Two air-treatment housings stand side by side with an 11 mm spacer between them. One part has to pull them together from behind and hang them on a wall. A separate clamp pulls them together in front. Datum: the pipe axis at the spacer's middle.

- Wall: 41 mm behind the axis, with two M6 screws at 35 mm above and below it. Allow for drilling errors in height.
- Housings: beside the spacer each has an upright lip reaching 19 mm behind the axis. The lip is 2 mm thick there and thickens toward the axis, its back sloping at 30°. Beyond the lips the housings reach 26.5 mm behind the axis and stand 19 mm apart. A recess in them, clear to 14 mm behind the axis, leaves the jaw 9.4 mm above and below the axis and 18.3 mm to each side of the datum, narrowing to 17.7 mm over the last millimetre of depth.
- Spacer: a tapped M5 hole in its rear face, 19 mm behind the axis. One M5 × 16 button screw, 9.5 mm head, pulls with 1,500 N.
- Hanging load at the axis: 12 N of weight and 50 N by hand.
- Indoors, 5 to 60 °C.
- Make 100,000 a year.

Wedging and hanging can share one aluminium A380 die casting, used as cast and painted. The die parts along the bracket's back.

The jaw is 36 mm wide and 18 mm high. Its 30° hooks ride on the lips, so the screw's inward pull also draws the housings together. A gap of 0.8 mm to the spacer lets the jaw tighten before it bottoms. Pockets thin the hooks. The screw head sits in a shallow recess, reached from behind before the unit goes on the wall.

Two arms, 16 mm wide, lean back to feet 4 mm thick, 89 mm over both. The slots are 7 × 11 mm, long in height. The 62 N at 41 mm pulls the upper wall screw with 36 N. Even if one arm took all the vertical load, and the two moments added up instead of opposing each other, its root would see about 36 × 27 + 62 × 12.5 = 1,750 N·mm, or 35 MPa.

The part in CadQuery (millimetres):

```python
"""Wall bracket."""

from math import radians, tan
import cadquery as cq

DRAFT = 2  # die castings
PAD_W = 38
LIP_T, WEDGE = 2, 30  # wedge lips under the clamps
SPACER, CLAMP_W, CLAMP_H, CLAMP_Y, CLAMP_GAP, HEAD_Y = 11, 36, 18, 28.5, 0.8, 27.3
JAW_TIP = 15
WALL_Y, FOOT_W, FOOT_L, FOOT_T, MOUNT_PITCH, MOUNT_SLOT = 41, 16, 89, 4, 70, (11, 7)


def slope(height, degrees=DRAFT):
    return height * tan(radians(degrees))


def rounded(width, height, radius):
    return cq.Sketch().rect(width, height).vertices().fillet(radius)


SIDES = (1, -1)


def lip_back(y):
    """Thickness of a wedge lip at y from the axis."""
    return LIP_T + slope(PAD_W / 2 - y, WEDGE)


def make_jaw():
    """The clamp that hooks over two wedge lips, lying on the +y side. Its screw is drawn to 1.5 N m."""
    inner, tip = PAD_W / 2 + CLAMP_GAP, JAW_TIP
    u_tip, u_inner = SPACER / 2 + lip_back(tip), SPACER / 2 + lip_back(inner)
    jaw = (
        cq.Workplane("XZ", origin=(0, CLAMP_Y, 0))
        .placeSketch(rounded(CLAMP_W, CLAMP_H, 1))
        .extrude(CLAMP_Y - tip, taper=1.5)
    )
    wedge = (
        cq.Workplane("XY")
        .polyline([(u_tip, tip), (u_inner, inner), (-u_inner, inner), (-u_tip, tip)])
        .close()
        .extrude(CLAMP_H, both=True)
    )
    jaw = jaw.cut(wedge)
    for i in SIDES:  # pockets in the hooks
        pocket = (
            cq.Workplane("ZX", origin=(i * 13.9, tip, 0))
            .placeSketch(rounded(CLAMP_H - 6, 3.4, 1.2))
            .extrude(10, taper=3)
        )
        jaw = jaw.cut(pocket)
    return jaw


def screw_seat():
    """The cored hole for the clamp screw and its head, narrowing by the draft."""
    head_r, screw_r, end = 10.3 / 2, 6 / 2, PAD_W / 2
    return (
        cq.Workplane("XY")
        .polyline([
            (0, CLAMP_Y),
            (head_r, CLAMP_Y),
            (head_r - slope(CLAMP_Y - HEAD_Y), HEAD_Y),
            (screw_r, HEAD_Y),
            (screw_r - slope(HEAD_Y - end), end),
            (0, end),
        ])
        .close()
        .revolve(360, (0, 0, 0), (0, 1, 0))
    )


BRACKET_BACK = [(WALL_Y, FOOT_L / 2), (WALL_Y, 24), (CLAMP_Y, 6.5)]

side = [*BRACKET_BACK[::-1], (WALL_Y - FOOT_T, FOOT_L / 2), (WALL_Y - FOOT_T, 27), (CLAMP_Y - FOOT_T, CLAMP_H / 2 - 0.5)]
foot = (
    cq.Workplane("XZ", origin=(0, WALL_Y, 0))
    .placeSketch(rounded(FOOT_W, FOOT_L, 1.5))
    .extrude(WALL_Y - PAD_W / 2, taper=1.5)
)
# for M6 wall screws
slots = (
    cq.Workplane("XZ", origin=(0, WALL_Y, 0))
    .pushPoints([(0, k * MOUNT_PITCH / 2) for k in SIDES])
    .slot2D(MOUNT_SLOT[0] + 0.3, MOUNT_SLOT[1] + 0.3, 90)
    .extrude(FOOT_T, taper=DRAFT)
)

result = (
    cq.Workplane("YZ")
    .polyline(side + [(y, -z) for y, z in reversed(side)])
    .close()
    .extrude(FOOT_W, both=True)
    .intersect(foot)
    .union(make_jaw())
    .cut(screw_seat())
    .cut(slots)
)
```
